An air actuator for a gas valve has two stacked pistons. This is the upper one: it adds lift, carries the closing spring's force down and brings pilot air to the lower piston.

Heights are from the end face of the lower piston's hollow stem, 5.9 mm across, on which it stands.

- Cylinder: 22 mm bore, with a fixed floor at -1.4 mm. Leave 0.4 mm there for seat wear.
- Spring: 16 mm outside, 11.4 mm inside, resting at 2.4 mm ± 0.02, up to 213 N.
- A shoulder in the housing, 17 mm inside, stops the piston after 0.4 mm of lift.
- Air enters from above through a 6 mm guide bore between 17.4 and 20.2 mm. It must reach the lower stem and the space under this piston. A 1.5 mm cross hole in that stem, at -1.8 mm, opens into this space.
- Greased O-rings: 19 x 1.5 and 4.2 x 1 mm.
- Pilot air is 4.2 to 6 bar.
- 7,200 a year.

Air has to pass through this piston and also push it up, so it is a disc with a hollow stem. The 2.5 mm bore leads air down to the lower stem. That stem stands in a socket 6.2 mm wide and 1 mm deep. The joint needs no seal, because the space round it is filled with the same pilot air.

At 4.2 bar the disc adds (380 - 28) mm² x 0.42 MPa = 148 N. It is 3.4 mm thick: a 2 mm groove between two 0.7 mm lands. Both grooves squeeze their O-rings by 12%.

Above the socket 2.4 mm of metal is left, which also sets the spring's height. Taken as a cantilever round the stem, it sees 213 x 3.9 / 17.7 = 47 MPa, far below the yield of 6061-T6.

The stem ends at 19.5 mm, so it still has 0.3 mm above it at full lift. It is turned, then hard-anodised against wear. A coat of 0.025 to 0.05 mm grows outward by half its thickness on each face, so the 2.4 mm gains 0.025 to 0.05 mm, more than its tolerance. It is turned that much thinner, and gauged after coating.

The model, in FreeCAD:

```python
"""Upper piston. Stands on the lower piston's stem, and passes the pilot air on to it.

Here z = 0 is 21.3 mm below the end face of that stem.
"""

import FreeCAD as App
import Part
from FreeCAD import Vector

STEM_D = 6
CYLINDER_D = 22
BULKHEAD_TOP = 19.9
DISC_T, WEAR, NEST_D, NEST, STEM_PLAY, DISC_PLAY = 3.4, 0.4, 6.2, 1, 0.12, 0.2  # plays before hard anodising
PISTON_Z = BULKHEAD_TOP + WEAR
PISTON_TOP = PISTON_Z + DISC_T
STEM_TOP = 40.8
AIR_HOLE = 2.5
LARGE_RING = (19, 1.5, 2, 1.32)
SMALL_RING = (4.2, 1, 1.3, 0.88)
PISTON_RING_Z = PISTON_Z + DISC_T / 2
STEM_RING_ZS = (4, 17.1, 39.5)


def outline(*points):
    """Half section of a turned piece, from (diameter, z)."""
    corners = [Vector(d / 2, 0, z) for d, z in points]
    return Part.Face(Part.makePolygon(corners + corners[:1]))


def ring_seat(d, z, size):
    """Root and flanks of a groove that squeezes an O-ring by 12% in a bore of d."""
    return d - 2 * size[3], z - size[2] / 2, z + size[2] / 2


def ring_groove(d, z, size, play=STEM_PLAY):
    root, low, high = ring_seat(d, z, size)
    return [(d - play, low), (root, low), (root, high), (d - play, high)]


stem, disc, top = STEM_D - STEM_PLAY, CYLINDER_D - DISC_PLAY, STEM_TOP
half = outline((AIR_HOLE, PISTON_Z + NEST), (NEST_D, PISTON_Z + NEST), (NEST_D, PISTON_Z), (disc, PISTON_Z),
               *ring_groove(CYLINDER_D, PISTON_RING_Z, LARGE_RING, DISC_PLAY), (disc, PISTON_TOP), (stem, PISTON_TOP),
               *ring_groove(STEM_D, STEM_RING_ZS[2], SMALL_RING), (stem, top - 0.3), (stem - 0.6, top), (AIR_HOLE, top))
piston = half.revolve(Vector(0, 0, 0), Vector(0, 0, 1), 360)

result = piston
Part.show(result)
```
